Electrical leads rise at the front right corner of a dispensing robot, between its frame and a removable side housing. Something must hold them there, and stay in place when the housing comes off.

- Datum: the common outer face of two horizontal frame tubes, 38 mm square, one above the other with their axes 610.6 mm apart. The part is welded to both.
- Up to eight leads of 5.5 mm rise in a bundle two wide and four deep, centred 68 mm outside the datum. Cable ties hold them.
- The housing's wall is 78 mm outside the datum.
- A moving gantry passes behind the bundle and reaches 73 mm outside the datum. The part of it that reaches so far stays at least 84 mm behind the bundle.
- A hand may pull the leads with 20 N.
- 300 a year.

The leads need a post 68 mm out from the frame, with only 10 mm more before the housing. I cut post and both arms as one flat C from 3.04 mm steel by laser. There is nothing to bend, and only two short welds.

The upright is 12 mm wide, a little more than two leads side by side, so a tie wraps bar and bundle together. Its outer edge is 74 mm from the datum and clears the housing by 4 mm. The arms are 20 mm wide and end on the middle of each tube's side.

A 20 N pull at mid-height is the worst case. Taken as freely supported over 611 mm, the bar sees 3.06 N m on a section modulus of 18.2 mm³, or 168 MPa, below the 235 MPa yield. It will flex by 16 mm, which does no harm to leads and leaves 68 mm to the gantry. Corners of 6 mm radius round the outline only: left square, the cut edges beside the leads could chafe the insulation. So they are broken by 0.3 mm all round, before the part is welded on.

The model, in CadQuery:

```python
"""Harness bar. Holds the leads that rise in the right housing clear of the moving gantry, and stays when the housing comes off.
The origin lies on the upright's middle line, 68 mm outside the datum and halfway between the tubes' axes, on the face that the leads lie against.
x points outward from the frame, y up, and z to the robot's front."""

import cadquery as cq

THICK = 3.04
PLATE = 9.53
TUBE = 38.1
FRAME_X = 291
DECK_Z = 270
PAD_T = 9.525
SHIM = (35, 30, 0.5)
PAD_Z = DECK_Z - PLATE - SHIM[2] - PAD_T
MID_Z = PAD_Z - TUBE / 2
TOP_Z = 842
POST_Z = (MID_Z + TOP_Z) / 2
HARNESS_X = 378
HARNESS_W = 12
EDGE_BREAK = 0.3  # on all cut edges, to spare the leads' insulation

foot, half, end, arm = FRAME_X + TUBE / 2 - HARNESS_X, HARNESS_W / 2, TOP_Z - POST_Z + 10, 20
bar = (
    cq.Workplane("XY")
    .polyline([
        (foot, -end), (half, -end), (half, end), (foot, end),
        (foot, end - arm), (-half, end - arm), (-half, arm - end), (foot, arm - end),
    ])
    .close()
    .extrude(THICK)
    .edges("|Z and (not <X)")
    .fillet(6)
    .faces("|Z")
    .edges()
    .chamfer(EDGE_BREAK)
)

result = bar
```
